Customers bolt their grippers to this part, the last one of a 10 kg palletizing arm. Heights are measured up from the tool's face.

- Tool side: ISO 9409-1-50-4-M6, that is 63 mm across, recess 31.5 mm, four M6 and a 6 mm pin hole on a 50 mm circle.
- Output shaft: 29.98 mm across, end at 15.2 mm; four M5 threads on a 19 mm circle at 45°; a 4 mm dowel, 10.5 mm off centre at 0°, stands out 6.2 mm.
- Bearing: its inner ring, 30 mm bore and 41.5 mm outside, has its face at 19 mm and must be clamped against the shaft's shoulder.
- A 40 mm lip seal runs between 11 and 18 mm; a fixed ring ends at 11 mm.
- Torque 70 N m peak, reversing.
- Any flange must fit any shaft. Grease inside, dust outside. A zero line at 90°.
- 300 a year.

A seal rubs on this part and customers keep changing tools on its threads, so it is steel: 42CrMo4, turned from bar. The seal's track is induction hardened and ground, and the piece is blackened.

The 63 mm rim is 10 mm thick and stays 1 mm below the fixed ring. Above it, a 40 mm hub carries the seal and ends on the bearing's inner ring. The floor stays 0.2 mm clear of the shaft's end, so the four M5 screws pull the hub against that ring. At 9 kN each, a friction of 0.15 and a mean radius of 17.6 mm they hold 95 N m, above the 70 needed.

A 30 mm bore centres the flange on the shaft. The dowel only sets its angle: its slot is 4.04 mm wide but 4.4 mm long radially, so it never fights the bore. An O-ring groove at the bore's mouth keeps the grease in. The screw heads sink into the floor of the 6.5 mm recess, clear of the tool. The M6 threads and the pin hole run right through the rim: a tool's screw or pin that enters more than 11 mm meets the seal or the fixed ring and jams the wrist, so the robot's manual must limit both to 10 mm.

CAD program (build123d, mm):

```python
"""Tool flange. ISO 9409-1-50-4-M6. Z points up from the wrist's pivot, so the tool's face lies at -82."""

import math
from dataclasses import dataclass
from build123d import *

TOOL_Z = -82
PLAY = 0.04
CLAMP_GAP = 0.2  # left open beside a ring that screws must clamp
LEAD = 0.5  # lead-in chamfer
DRILL_POINT = 140
PITCH = {2.5: 0.45, 3: 0.5, 4: 0.7, 5: 0.8, 6: 1, 8: 1.25, 10: 1.5, 12: 1.75, 14: 2}
HEAD_SEAT = {3: 6.5, 4: 8, 5: 9.5, 6: 11, 8: 15}  # counterbores
CLEAR = {2.5: 2.9, 3: 3.4, 4: 4.5, 5: 5.5, 6: 6.6, 8: 9, 10: 11, 14: 15.5, 16: 18}
DOWN = (0, 0, -1)


@dataclass(frozen=True)
class Holes:
    """Like holes. at: their mouths; out: the way these face; how: drilled, tapped, reamed, sunk (flat floor) or bored (a seat)."""

    at: list
    out: tuple
    d: float
    depth: float
    how: str = "drilled"
    through: bool = False
    lead: float = 0
    fine: float = 0

    @property
    def pitch(self):
        return self.fine or PITCH[self.d]

    @property
    def drill(self):
        return round(self.d - (self.pitch if self.how == "tapped" else 0.2 if self.how == "reamed" else 0), 2)

    @property
    def drill_depth(self):
        """Of the drill's full diameter."""
        return self.depth + (0 if self.through else 3 * self.pitch if self.how == "tapped" else 2 if self.how == "reamed" else 0)

    def places(self, lift=0):
        return [Plane(Vector(p) + Vector(self.out) * lift, z_dir=self.out).location for p in self.at]

    def threads(self):
        return [{"male": False, "d": self.d, "pitch": self.pitch, "from": list(p), "to": list(Vector(p) - Vector(self.out) * self.depth)} for p in self.at]


def broken(points):
    """A polygon's corners; one given as (x, y, size) is chamfered."""
    out = []
    for before, p, after in zip([points[-1], *points], points, [*points[1:], points[0]]):
        if len(p) == 2:
            out.append(p)
        else:
            out += [tuple(p[i] + p[2] * (q[i] - p[i]) / math.dist(p[:2], q[:2]) for i in (0, 1)) for q in (before, after)]
    return out


def outline(plane, points):
    """A polygon on the plane; a corner given as (x, y, radius) is rounded."""
    clockwise = sum((b[0] - a[0]) * (b[1] + a[1]) for a, b in zip(points, [*points[1:], points[0]])) > 0
    with BuildSketch(plane) as sketch:
        Polygon(*[p[:2] for p in points[:: -1 if clockwise else 1]], align=None)
        for p in points:
            if len(p) == 3:
                fillet(sketch.vertices().sort_by_distance(p[:2])[0], p[2])
    return sketch.sketch


def half_section(points):
    """The half section (r, z) of a turned piece, with its chamfers."""
    return outline(Plane.XZ, broken(points))


def polar(radius, angle, centre=(0, 0)):
    return centre[0] + radius * math.cos(math.radians(angle)), centre[1] + radius * math.sin(math.radians(angle))


def ring(diameter, count, start=0, centre=(0, 0)):
    return [polar(diameter / 2, start + 360 * k / count, centre) for k in range(count)]


def at_z(z, points):
    return [(x, y, z) for x, y in points]


def cut(*groups):
    """Takes the holes out of the piece that is being built."""
    for h in groups:
        r, tip = h.d / 2, h.drill / 2
        mouth = [(0, 0), (r + h.lead, 0), (r, -h.lead)] if h.lead else [(0, 0), (r, 0)]
        if h.through or h.how in ("sunk", "bored"):
            floor = [(r, -h.depth), (0, -h.depth)]
        else:
            floor = [(r, -h.depth), *([(tip, -h.depth), (tip, -h.drill_depth)] if tip < r else []), (0, -h.drill_depth - tip / math.tan(math.radians(DRILL_POINT / 2)))]
        cutter = Solid.revolve(half_section(mouth + floor).face(), 360, Axis.Z)
        with Locations(*h.places()):
            add(cutter, mode=Mode.SUBTRACT)


def turned(points, *holes):
    """A piece revolved about Z from its half section, with its holes."""
    with BuildPart() as piece:
        revolve(half_section(points), axis=Axis.Z)
        cut(*holes)
    return piece.part


THIN_GROOVE = (1.35, 0.75)
NOSE_D = 70
RETAINER_END = -71
OUTPUT_BEARING, OUTPUT_BEARING_Z, OUTPUT_SEAL = (30, 55, 10), -63, (40, 52, 7)
OUTPUT_END, FLANGE_SCREWS, FLANGE_DOWEL = -67, ring(19, 4, 45), (10.5, 0)
FLANGE_D, FLANGE_T, FLANGE_RECESS, FLANGE_CIRCLE = 63, 10, (31.5, 6.5), 50  # ISO 9409-1-50-4-M6
ZERO_LINE = (2, 0.4)
FLANGE_TOP = TOOL_Z + FLANGE_T
RECESS_Z = TOOL_Z + FLANGE_RECESS[1]
SHAFT_END = OUTPUT_END + CLAMP_GAP
SHAFT_DOWEL_HOLE = Holes(at_z(SHAFT_END, [FLANGE_DOWEL]), DOWN, 4, 7, "reamed")
FLANGE_HOLES = Holes(at_z(RECESS_Z, FLANGE_SCREWS), DOWN, CLEAR[5], OUTPUT_END - RECESS_Z, through=True)
FLANGE_HEADS = Holes(FLANGE_HOLES.at, DOWN, HEAD_SEAT[5], 5, "sunk")
FLANGE_SLOT = (4.4, SHAFT_DOWEL_HOLE.d + PLAY)  # length and width; it lies radially, so that the pilot centres the flange and the dowel only clocks it
TOOL_TAPS = Holes(at_z(TOOL_Z, ring(FLANGE_CIRCLE, 4, 45)), DOWN, 6, FLANGE_T, "tapped", True)  # ISO 9409-1-50-4-M6
TOOL_PIN_HOLE = Holes([(FLANGE_CIRCLE / 2, 0, TOOL_Z)], DOWN, 6, FLANGE_T, "reamed", True)
RETAINER_LINE, FLANGE_LINE = (Holes([(0, (d + ZERO_LINE[0]) / 2 - ZERO_LINE[1], z)], DOWN, ZERO_LINE[0], length, "sunk") for d, z, length in ((NOSE_D, RETAINER_END, 3.5), (FLANGE_D, TOOL_Z, FLANGE_T)))


def flange_section():
    rim, hub, recess, seat = FLANGE_D / 2, OUTPUT_SEAL[0] / 2, FLANGE_RECESS[0] / 2, OUTPUT_BEARING[0] / 2
    groove = [(seat + THIN_GROOVE[1], OUTPUT_BEARING_Z), (seat + THIN_GROOVE[1], OUTPUT_BEARING_Z - THIN_GROOVE[0]), (seat, OUTPUT_BEARING_Z - THIN_GROOVE[0])]  # for the O-ring round the shaft
    return [(0, RECESS_Z), (recess, RECESS_Z), (recess, TOOL_Z, LEAD), (rim, TOOL_Z, LEAD), (rim, FLANGE_TOP, 0.3), (hub, FLANGE_TOP), (hub, OUTPUT_BEARING_Z, LEAD), *groove, (seat, OUTPUT_END), (0, OUTPUT_END)]


with BuildPart() as flange:
    add(turned(flange_section(), FLANGE_HOLES, FLANGE_HEADS, TOOL_TAPS, TOOL_PIN_HOLE, FLANGE_LINE))
    with BuildSketch(Plane.XY.offset(RECESS_Z)):
        with Locations(FLANGE_DOWEL):
            SlotOverall(*FLANGE_SLOT)
    extrude(amount=OUTPUT_END - RECESS_Z, mode=Mode.SUBTRACT)

result = flange.part
```
